- Sits on an insulator post; joins a cable to a fuse clip and carries 80 A outdoors.
- Datum: centre of the post's face. Y points to the cable, X across, Z out.
- Post: 107 mm head, M12 tapped holes on a 76.2 mm circle, two of them on Y.
- Clip: flat seat at Z 26, with four M6 screws on 33 (X) × 19 (Y) mm that reach 11.6 mm in.
- The clip's two spring tails, 38 mm wide, push outwards at X ±58, Z 31, and need a prop there.
- Two 12 mm tubes stand at X ±50, Y 36, Z 32. Their M8 bolts reach 12 mm further down.
- Cable pad: two 14.3 mm holes on Y, 44.45 mm apart.
- Load: 400 N along Y at the pad.
- 1,000 a year.

One piece has to hold seats at three heights, two props and a cable pad. Cut from solid, most of the bar would become chips. A sand casting in phosphor bronze gives the shape, carries the current without a joint and needs no coating outdoors. Only the seats and pad are milled.

The foot and tongue are 8 mm thick. Beside a pad hole, (32 − 14.3) × 8 = 142 mm² is left: 0.6 A/mm² at 80 A and 3 MPa at 400 N.

A 42 mm long pedestal rises between the two M12 bolts and leaves room for their washers. It is deep enough for M6 holes tapped 13 mm. Wings reach out from it to walls, topped at Z 40, whose inner faces prop the spring tails. Draft thins these walls from 4.3 mm at Z 26 to 3.7 mm at the tails and just under 3 mm near the top. Bosses for the tubes run into these walls and are tapped M8 through 12 mm.

The wings overhang the foot, so each needs a core underneath. Draft is 1.5°, and 5° inside the walls.

The model, in FreeCAD:

```python
"""Terminal plate."""

import math
import FreeCAD as App
import Part
from FreeCAD import Vector

FERRULE_D = 76.2
DRAFT, CAST_EDGE, CAST_FILLET, STOCK = 1.5, 1.5, 3, 1.5
M6, M8, M12 = 6, 8, 12
CLEAR, TAP_DRILL = {M6: 6.6, M8: 9, M12: 14}, {M6: 5, M8: 6.8, M12: 10.2}
BOLT_CIRCLE = 76.2
PLATE_T, FOOT_W, FOOT_END = 8, 52, 52
TONGUE_W, TONGUE_ROOT, TONGUE_END = 32, 78, 154
PAD_HOLE, PAD_PITCH, PAD_FIRST = 14.3, 44.45, 91.5  # NEMA two-hole pad
DECK_L, DECK_UNDER, DECK_TOP = 42, 20, 26
WALL_T, WALL_TOP, WALL_START, WALL_DRAFT = 4, 40, -30, 5
BOSS_D, SPOT_D, BOSS_TOP, SPACER_X, SPACER_Y = 16, 17, 32, 50, 36
SCREW_PITCH = (33, 19)
SCREW_TAP = 13
SCREW_DRILL = 16
SPACERS = [(-SPACER_X, SPACER_Y), (SPACER_X, SPACER_Y)]
PAD_HOLES = [(0, PAD_FIRST), (0, PAD_FIRST + PAD_PITCH)]
SCREW_HOLES = [(x * SCREW_PITCH[0] / 2, y * SCREW_PITCH[1] / 2) for x in (-1, 1) for y in (-1, 1)]
FOOT_HOLES = [(0, -BOLT_CIRCLE / 2), (0, BOLT_CIRCLE / 2)]
BARREL_H = 92.5
JAW_T = 1.3
JAW_FLAT = 2
LOOP_R = 10.5
TAIL_GAP = 5
SEAT_R = FERRULE_D / 2 + 0.03
SEAT_TO = 20
LOOP = Vector(0, BARREL_H, 0) + App.Rotation(Vector(0, 0, 1), SEAT_TO).multVec(
    Vector(SEAT_R + JAW_T + LOOP_R, JAW_FLAT, 0))
WALL_X = LOOP.x + LOOP_R + JAW_T  # the wall props the jaw's tail


def outline(corners, inset=0, z=0):
    """A wire round (x, y, radius) corners, counterclockwise, moved in by inset.

    Ends that lie apart are joined by a half circle.
    """
    points = [Vector(x, y, z) for x, y, r in corners]
    ways = [(b - a).normalize() for a, b in zip(points, points[1:])]
    ways = [ways[0]] + ways + [ways[-1]]
    edges, first, last = [], None, None
    for point, (x, y, r), before, after in zip(points, corners, ways, ways[1:]):
        inward = Vector(-before.y - after.y, before.x + after.x, 0)
        corner = point + inward * (inset / (1 + before.dot(after)))
        start = end = corner
        if r:
            radius = r - inset if before.cross(after).z > 0 else r + inset
            half = before.getAngle(after) / 2
            start = corner - before * (radius * math.tan(half))
            end = corner + after * (radius * math.tan(half))
            middle = corner + (after - before).normalize() * (radius / math.cos(half) - radius)
        if last is None:
            first = start
        else:
            edges.append(Part.LineSegment(last, start).toShape())
        if r:
            edges.append(Part.Arc(start, middle, end).toShape())
        last = end
    if (last - first).Length > 1e-6:
        centre = (first + last) * 0.5
        arm = last - centre
        edges.append(Part.Arc(last, centre + Vector(-arm.y, arm.x, 0), first).toShape())
    return Part.Wire(edges)


def drafted(corners, bottom, top):
    """A solid on the outline of the corners that narrows upwards by the draft."""
    inset = (top - bottom) * math.tan(math.radians(DRAFT))
    return Part.makeLoft([outline(corners, 0, bottom), outline(corners, inset, top)], True, True)


def both_sides(half):
    """The corners of the right half, followed by their mirror images."""
    return half + [(-x, y, r) for x, y, r in reversed(half)]


def trough(middle, width, floor, top, draft):
    """A drafted recess with a rounded floor, as wide as given at its top."""
    inset = (top - floor) * math.tan(math.radians(draft))
    left, right = middle - width / 2, middle + width / 2
    section = outline([(left, top, 0), (left + inset, floor, CAST_FILLET),
                       (right - inset, floor, CAST_FILLET), (right, top, 0), (left, top, 0)])
    return Part.Face(section).rotated(Vector(0, 0, 0), Vector(1, 0, 0), 90)


def foot_outline():
    heel = FOOT_W / 2 - FOOT_END
    return both_sides([(FOOT_W / 2, heel, 0), (FOOT_W / 2, -heel, 4), (TONGUE_W / 2, TONGUE_ROOT, 4),
                       (TONGUE_W / 2, TONGUE_END, 4)])


def plate_casting():
    side, ear = WALL_X + WALL_T, BOSS_D / 2 + 0.5
    mouth = WALL_X + (WALL_TOP - DECK_TOP - TAIL_GAP) * math.tan(math.radians(WALL_DRAFT))
    plate = drafted(foot_outline(), 0, DECK_UNDER)

    # foot and tongue lie to either side of a pedestal
    for way in (-1, 1):
        recess = trough(way * (DECK_L + TONGUE_END) / 2, TONGUE_END, PLATE_T, DECK_UNDER, DRAFT)
        recess = recess.rotated(Vector(0, 0, 0), Vector(0, 0, 1), 90).translated(Vector(-FOOT_W, 0, 0))
        plate = plate.cut(recess.extrude(Vector(2 * FOOT_W, 0, 0)))
    plate = plate.removeSplitter()
    rims = [e for e in plate.Edges if abs(e.CenterOfMass.z - PLATE_T) < 0.01]
    rims.sort(key=lambda e: e.CenterOfMass.y)
    plate = plate.makeFillet(CAST_EDGE, [rims[0], rims[-1]])

    deck = both_sides([(0, -DECK_L / 2, 0), (SPACER_X, -DECK_L / 2, CAST_FILLET),
                       (SPACER_X, WALL_START, CAST_FILLET), (side, WALL_START, CAST_FILLET),
                       (side, SPACER_Y + ear, CAST_FILLET), (SPACER_X - ear, SPACER_Y + ear, BOSS_D / 2),
                       (SPACER_X - ear, DECK_L / 2, CAST_FILLET)])
    plate = plate.fuse(drafted(deck, DECK_UNDER, WALL_TOP)).removeSplitter()
    plate = plate.makeFillet(CAST_EDGE, [e for e in plate.Edges if e.CenterOfMass.z > WALL_TOP - 0.01])
    channel = trough(0, 2 * mouth, DECK_TOP, WALL_TOP, WALL_DRAFT).translated(Vector(0, -FOOT_END, 0))
    plate = plate.cut(channel.extrude(Vector(0, 2 * FOOT_END, 0)))

    # bosses for the spacers, run into the walls
    boss = drafted([(SPACER_X, SPACER_Y - BOSS_D / 2, 0), (WALL_X + 1, SPACER_Y - BOSS_D / 2, 0),
                    (WALL_X + 1, SPACER_Y + BOSS_D / 2, 0), (SPACER_X, SPACER_Y + BOSS_D / 2, 0)],
                   DECK_TOP, BOSS_TOP + STOCK)
    plate = plate.multiFuse([boss, boss.mirror(Vector(0, 0, 0), Vector(1, 0, 0))]).removeSplitter()

    # fillets under the wings of the deck
    near, radius = FOOT_W / 2 - 1, CAST_FILLET + 1
    reach = DECK_L / 2 - CAST_EDGE - 0.5
    low = Vector(near, -reach, DECK_UNDER - radius)
    corner = Vector(near, -reach, DECK_UNDER)
    far = Vector(near + radius, -reach, DECK_UNDER)
    slant = radius * math.sqrt(0.5)
    middle = Vector(near + radius - slant, -reach, DECK_UNDER - radius + slant)
    web = Part.Face(Part.Wire([Part.LineSegment(low, corner).toShape(),
                               Part.LineSegment(corner, far).toShape(),
                               Part.Arc(far, middle, low).toShape()]))
    web = web.extrude(Vector(0, 2 * reach, 0))
    return plate.multiFuse([web, web.mirror(Vector(0, 0, 0), Vector(1, 0, 0))]).removeSplitter()


def through_hole(x, y, diameter):
    return Part.makeCylinder(diameter / 2, WALL_TOP + 2, Vector(x, y, -1))


holes = []
for x, y in SCREW_HOLES:
    holes.append(Part.makeCylinder(M6 / 2, SCREW_TAP, Vector(x, y, DECK_TOP - SCREW_TAP)))
    holes.append(Part.makeCylinder(TAP_DRILL[M6] / 2, SCREW_DRILL, Vector(x, y, DECK_TOP - SCREW_DRILL)))
for x, y in SPACERS:
    holes.append(Part.makeCylinder(SPOT_D / 2, WALL_TOP, Vector(x, y, BOSS_TOP)))
    holes.append(through_hole(x, y, M8))
for x, y in PAD_HOLES:
    holes.append(through_hole(x, y, PAD_HOLE))
for x, y in FOOT_HOLES:
    holes.append(through_hole(x, y, CLEAR[M12]))

plate = plate_casting()
for hole in holes:
    plate = plate.cut(hole)

result = plate.removeSplitter()
Part.show(result)
```
